One gearmotor has to turn two film rollers through a single spur gear on its shaft. The rollers' gears have 63 and 18 teeth, a 20 degree pressure angle and a width of 15.9 mm. Their axes are 115 and 70 mm from the motor's.

The shaft has a 15 mm seat, 15.4 mm long from its shoulder, with a 5 x 5 x 12 mm key that stands 2 mm out of it. An M5 screw and a 20 mm washer close the end. The gearbox gives 16.2 N m, 20 at peak, at 150 rpm. The 18-tooth mesh carries about 410 N. A cover wall stands 56.5 mm from the axis. The gears run dry apart from a little grease, for years, beside a clean film. We need 300 a year.

The two centre distances settle the teeth. They differ by 45 mm, as do half the module times the 45 teeth between the mates, so the module is 2 and this gear has 52. Its tip diameter of 108 mm leaves 2.5 mm to the cover.

The gear is 15.9 mm thick, like its mates and 0.5 mm more than the shaft's seat, so the washer clamps it. At peak the key pushes with 20 / 0.0075 = 2,670 N on 7 x 2 mm of flank, or 190 MPa. C45 bears that, and its teeth can be induction hardened against wear.

A laser-cut blank saves turning. Bore and keyway are finished first, then the teeth are hobbed, each 0.15 mm thin for backlash. Six 16 mm holes take out weight between hub and rim.

The part in build123d (millimetres):

```python
"""Motor gear."""

import math
from build123d import *

T16 = 15.88
SIDES = (-1, 1)


def sin(degrees):
    return math.sin(math.radians(degrees))


def cos(degrees):
    return math.cos(math.radians(degrees))


def polar(radius, angle, centre=(0, 0)):
    return centre[0] + radius * cos(angle), centre[1] + radius * sin(angle)


def both(half, centre=0):
    return centre - half, centre + half


MODULE = 2
PINION_TEETH = 18
MOTOR_TEETH = 52
BACKLASH = 0.15
GEAR_BORE = 15
GEAR_KEYWAY = (5, GEAR_BORE / 2 + 2.3)  # DIN 6885


def holes(d, *points):
    """Round holes in the sketch at hand."""
    with Locations(*points):
        Circle(d / 2, mode=Mode.SUBTRACT)


def panel(xs, ys, radius=0, mode=Mode.ADD):
    """A rectangle in the sketch at hand, between these x and y."""
    with Locations((sum(xs) / 2, sum(ys) / 2)):
        size = abs(xs[1] - xs[0]), abs(ys[1] - ys[0])
        RectangleRounded(*size, radius, mode=mode) if radius else Rectangle(*size, mode=mode)


def gear_holes(teeth, centre):
    holes(centre, (0, 0))
    if teeth > PINION_TEETH:
        holes(round(0.3 * teeth), *[polar(round(0.57 * teeth), a) for a in range(30, 360, 60)])


teeth = MOTOR_TEETH

pitch = MODULE * teeth / 2
base, root, tip = pitch * cos(20), pitch - 1.25 * MODULE, pitch + MODULE

def half_tooth(r):
    involute = [math.tan(a) - a for a in (math.radians(20), math.acos(min(base / r, 1)))]
    return math.degrees((math.pi * MODULE - 2 * BACKLASH) / 4 / pitch + involute[0] - involute[1])
first = max(base, root)
radii = [first + (tip - first) * k / 4 for k in range(5)]
with BuildPart() as gear:
    with BuildSketch():
        with BuildLine():
            for angle in (360 * k / teeth for k in range(teeth)):
                for s in SIDES:
                    Spline(*[polar(r, angle + s * half_tooth(r)) for r in radii])
                    if base > root:
                        Line(*[polar(r, angle + s * half_tooth(base)) for r in (root, base)])
                Line(*[polar(tip, angle + a) for a in both(half_tooth(tip))])
                Line(polar(root, angle + half_tooth(first)), polar(root, angle + 360 / teeth - half_tooth(first)))
        make_face()
        gear_holes(teeth, GEAR_BORE)
        panel((0, GEAR_KEYWAY[1]), both(GEAR_KEYWAY[0] / 2), mode=Mode.SUBTRACT)
    extrude(amount=T16)

result = gear.part
```
